- Carries 2500 A from a breaker pole's fixed contacts out to the plug-in jaws; 110 kA peak in a fault.
- Datum: x from the pole's middle, y back, z up. The part is centred on z 222.
- Front: two contact tips, 39 x 16 x 3 mm, centred at x ±24.5, z 220; their faces lie at y 178.
- Top: an arc runner's foot rests at z 237, with 5.5 mm holes at x ±12, y 194.5.
- Pole housing: two halves that close from the sides. Their 8 mm rear wall, y 200.6 to 208.6, has a window 78.2 x 30.9 mm.
- Rear: six jaws above and six below touch at y 220 and reach on to a cradle blade of 88 x 30 mm at the same height. The jaw holder seats at y 230, with 5.6 mm holes at x ±30.
- Eight fingers push rearward with 64 N each.
- Still air, no fan. 10,500 a year.

The jaws lie on this part and on the cradle's blade at once, so the tail repeats the blade's 88 x 30 mm. That settles the bar. Copper ETP is sawn across and milled, then silvered once the tips are brazed on.

At 2500 A the full section carries 2500 / 2640 = 0.95 A/mm², and the neck 2500 / 2340 = 1.1 A/mm², which suits still air.

The neck is 78 mm wide and 8.2 mm long. The housing halves close round it, so its shoulders hold the terminal both ways without a screw. The fingers' 8 x 64 = 512 N bears on two shoulders of 5 x 30 mm, or 1.7 N/mm².

The front face stands at y 181, one tip's thickness behind the contact plane. The tail reaches 21 mm past the housing, which puts the jaws' contact line near its middle. Its rear edges have 1.5 mm chamfers to lead the jaws on. Two M5 threads in the end take the jaw holder, and two in the top the runner, each 10 mm deep.

The part in FreeCAD (millimetres):

```python
"""Upper terminal. Its middle is drawn at z = 0, which is z 222 from the brief's datum; x and y are the brief's."""

import FreeCAD as App
import Part
from FreeCAD import Vector

THREAD_PITCH = {3: 0.5, 4: 0.7, 5: 0.8, 6: 1, 8: 1.25}  # ISO 261 coarse
TAP_DRILL = {3: 2.5, 4: 3.3, 5: 4.2, 6: 5, 8: 6.8}
POLE_REAR = 209
TERMINAL_W, TERMINAL_T, TERMINAL_TAIL, TERMINAL_NECK = 88, 30, 21, 78
REAR_WALL = 201
TERMINAL_END = POLE_REAR + TERMINAL_TAIL
NECK_Y, TERMINAL_CHAMFER, TERMINAL_THREAD = (REAR_WALL - 0.5, POLE_REAR - 0.3), 1.5, 10
CONTACT_Y = 178
TIP_T = 3
RUNNER_SCREWS = [(-12, 194.5), (12, 194.5)]
JAW_SCREW_X = (-30, 30)


def tap(shape, d, points, depth, direction):
    """Blind threads, drilled three pitches deeper."""
    for point in points:
        shape = shape.cut(Part.makeCylinder(d / 2, depth, point, direction))
        shape = shape.cut(Part.makeCylinder(TAP_DRILL[d] / 2, depth + 3 * THREAD_PITCH[d], point, direction))
    return shape


def terminal(front):
    """A copper bar, necked where the shells' rear wall keys it, and tapped for the jaw holder."""
    bar = Part.makeBox(TERMINAL_W, TERMINAL_END - front, TERMINAL_T,
                       Vector(-TERMINAL_W / 2, front, -TERMINAL_T / 2))
    rear_edges = [e for e in bar.Edges
                  if e.CenterOfMass.y > TERMINAL_END - 0.01 and abs(e.CenterOfMass.x) < 0.01]
    bar = bar.makeChamfer(TERMINAL_CHAMFER, rear_edges)
    for x in (-TERMINAL_W, TERMINAL_NECK / 2):
        bar = bar.cut(Part.makeBox(TERMINAL_W - TERMINAL_NECK / 2, NECK_Y[1] - NECK_Y[0], 2 * TERMINAL_T,
                                   Vector(x, NECK_Y[0], -TERMINAL_T)))
    return tap(bar, 5, [Vector(x, TERMINAL_END, 0) for x in JAW_SCREW_X], TERMINAL_THREAD, Vector(0, -1, 0))


part = terminal(CONTACT_Y + TIP_T)
part = tap(part, 5, [Vector(x, y, TERMINAL_T / 2) for x, y in RUNNER_SCREWS], TERMINAL_THREAD, Vector(0, 0, -1))

result = part
Part.show(result)
```
